Sixty a year of one plate, please: it ends a sign post on a tow vehicle, top and bottom alike.

Work from the post's axis. The post is a 60 mm square steel tube, standing square to the plate. At the foot the plate is held down by four M8 cap screws at ±45 sideways and ±22 fore and aft, heads 13 across; at the head the same pattern holds the sign. A cable runs up the axis and needs a 30 mm hole. The cover around the foot leaves a notch 128 wide, which begins 40 ahead of the axis and is open to the rear; the vehicle's top ends 38 behind the axis.

The worst load is a shove on the sign, 150 N from any side, acting 1,090 above the foot plate's underside. It is used indoors and painted.

The foot sees 150 x 1.09 = 163 N m, and fore and aft is the hard direction, because the screws are only 44 apart that way. If the plate tips about its edge, the two far screws pull over a lever of 60 mm, so each takes about 1,360 N. A slanting shove puts up to 1,560 N on one of them.

That force bends the plate between the screw and the tube's side, 15 mm away. In 6 mm plate it gives roughly 125 MPa, which S355 carries with a factor of nearly three.

The outline is 124 x 76, 2 mm inside the notch at the front and sides and flush with the end of the vehicle's top at the rear. It leaves 16 mm from screw centre to edge fore and aft. Corners have a 6 mm radius.

It is a laser-cut blank, welded to the tube, with 9 mm clearance holes and the 30 mm cable hole cut in the same pass. The head carries far less, but one plate for both ends keeps a single part.

CAD program (build123d, mm):

```python
"""Mast flange."""

from build123d import *

CLEAR = {3: 3.4, 4: 4.5, 5: 5.5, 6: 6.6, 8: 9, 10: 11, 12: 13.5}  # ISO 273 medium


def grid(place, xs, ys):
    return [place * Pos(x, y) for x in xs for y in ys]


def pm(size):
    return (size, -size)


MAST_FLANGE, MAST_BORE, MAST_HOLES = (124, 76, 6), 30, grid(Location(), pm(45), pm(22))


def pierce(seats, d, reach=10):
    """Through the sheet that lies within reach of the seat, on either side."""
    with Locations(*seats):
        Cylinder(d / 2, 2 * reach, mode=Mode.SUBTRACT)


def slab(size, radius):
    with BuildSketch() as plan:
        RectangleRounded(*size[:2], radius)
    extrude(plan.sketch, amount=size[2])


with BuildPart() as plate:
    slab(MAST_FLANGE, 6)
    pierce(MAST_HOLES, CLEAR[8])
    pierce([Location()], MAST_BORE)

result = plate.part
```
